The part wanted here holds up a breaker's toggle until a latch lets it go. Positions are from its pivot, a fixed rod of 11.94 mm diameter, given as up/forward in mm while latched.

- Toggle's hanger pin, 6 mm: −27.8/32.7. It pushes forward, leaning 17° down, with about 3.1 kN.
- Latch tooth: −100.5/11.6. It holds the cradle back with 520 N, on a 2 mm overlap.
- Toggle's knee, an eye of 9 mm radius: comes to rest against the cradle with its centre at −19.1/4.1.
- Fixed stop rod, 11.94 mm: 5/19. The latched end swings forward 19° until the cradle meets this rod.
- Reset pin on the handle, 11.94 mm: at 18.0/27.7 after a trip. It pushes the cradle back, and stands at 5.3/43.2 when the cradle is in its latched place.

The toggle's links leave a 6.4 mm slot. Latch faces are greased and must not wear. Annual need: 2,000.

One flat plate can reach all five contacts, so the cradle is laser-cut from 6 mm 42CrMo4, which leaves 0.4 mm of play in the slot. It is hardened for the latch nose and the sliding reset face, and its bores are ground afterwards.

Round the 12 mm pivot bore is a hub of 10.5 mm radius. With the knee's 9 mm eye it makes up the 19.5 mm between centres, so the hub itself is the toggle's stop.

A long arm puts the nose about 101 mm from the pivot. That length brings the toggle's 3.1 kN down to 520 N at the latch. The arm deepens steadily from the 4.5 mm nose, which keeps its bending stress below about 180 MPa as far as the hanger hole. The neck that joins it to the hub is only 5.5 mm wide and is stressed most: about 390 MPa from pull and bending together, before any notch effect. That is still less than half of the 900 MPa or so at which the hardened steel yields.

On the upper side, a straight beak follows the reset pin's path from tripped to latched. Beside the hub, a flat edge meets the stop rod after 19°. The hanger hole is 6.05 mm, so the pin can turn; its bearing pressure is about 85 MPa.

CAD program (FreeCAD, mm):

```python
"""Cradle. The nose lies in the claw, the beak against the reset pin; the hub stops the knee."""

import math

import FreeCAD as App
import Part
from FreeCAD import Vector

DOWEL = 6


def turned(point, angle):
    return App.Rotation(Vector(0, 0, 1), angle).multVec(point)


def heading(way):
    return math.degrees(math.atan2(way.y, way.x))


PIVOT = Vector(255, 88, 0)
OFF = -13
TRIPPED = 8
THICK = 6
SHAFT = 12
UPPER_LINK = 30
KNEE_BORE = 11
EYE_WALL = 3.5
HUB = 10.5
KNEE_ON = PIVOT + Vector(11, 3, 0)
UPPER_WAY = 107
CRADLE_AT = KNEE_ON + turned(Vector(KNEE_BORE / 2 + EYE_WALL + HUB, 0, 0), -12)
CRADLE_SWING = 19
HANGER = KNEE_ON + turned(Vector(UPPER_LINK, 0, 0), UPPER_WAY)
RESET_PIN = turned(Vector(55, 0, 0), 37)
TIE_AT = CRADLE_AT + Vector(5, 19, 0)
CLAW_AT = Vector(175, 98, 0)
NOSE = Vector(9.5, 1.5, 0)
NOSE_T = 4.5
CLAW_WAY = heading(CRADLE_AT - CLAW_AT)


def outline(corners):
    """A face through corners (x, y) or (x, y, radius)."""
    points = [Vector(c[0], c[1], 0) for c in corners]
    bends = []  # the points where the outline reaches, rounds and leaves each corner
    for i, corner in enumerate(corners):
        point = points[i]
        if len(corner) == 2:
            bends.append([point])
            continue
        r = corner[2]
        before = points[i - 1] - point
        after = points[(i + 1) % len(points)] - point
        half = before.getAngle(after) / 2
        before.normalize()
        after.normalize()
        middle = before + after
        middle.normalize()
        reach = r / math.tan(half)
        bends.append([point + before * reach,
                      point + middle * (r / math.sin(half) - r),
                      point + after * reach])
    edges = []
    for i, bend in enumerate(bends):
        edges.append(Part.makeLine(bends[i - 1][-1], bend[0]))
        if len(bend) == 3:
            edges.append(Part.Arc(*bend).toShape())
    return Part.Face(Part.Wire(edges))


def xy(point, *radius):
    return (point.x, point.y, *radius)


LOWER_BORES = (KNEE_BORE, DOWEL + 0.05)

latched = PIVOT + turned(RESET_PIN, -OFF) - CRADLE_AT
tripped = turned(PIVOT + turned(RESET_PIN, -TRIPPED) - CRADLE_AT, CRADLE_SWING)
along = latched - tripped
along.normalize()
over = turned(along, 90) * (SHAFT / 2)
tie = turned(TIE_AT - CRADLE_AT, CRADLE_SWING)
back = tie.x - SHAFT / 2
nose = [xy(CLAW_AT - CRADLE_AT + turned(NOSE + Vector(x, y, 0), CLAW_WAY), *r)
        for x, y, *r in ((6, 0, 4), (0, 0), (1, -NOSE_T, 1), (6, -NOSE_T, 10))]
corners = [(2, 0), (-1, HUB + 1, 2), (back, tie.y - 5, 3), (back, tie.y + 7, 5),
           xy(tripped + over - along * 4, 1.5), xy(latched + over + along * 8, 3), (-34, 44, 20),
           *nose, (-55, 17, 20), (-16, 17, 8), (-5, 4)]

arm = outline(corners).extrude(Vector(0, 0, THICK))
# the hub's seam lies inside the arm
hub = Part.makeCylinder(HUB, THICK).rotated(Vector(0, 0, 0), Vector(0, 0, 1), 120)
shaft_bore = Part.makeCylinder(SHAFT / 2, THICK)
hanger_bore = Part.makeCylinder(LOWER_BORES[1] / 2, THICK, HANGER - CRADLE_AT)

result = arm.fuse(hub).cut(shaft_bore).cut(hanger_bore).removeSplitter()
Part.show(result)
```
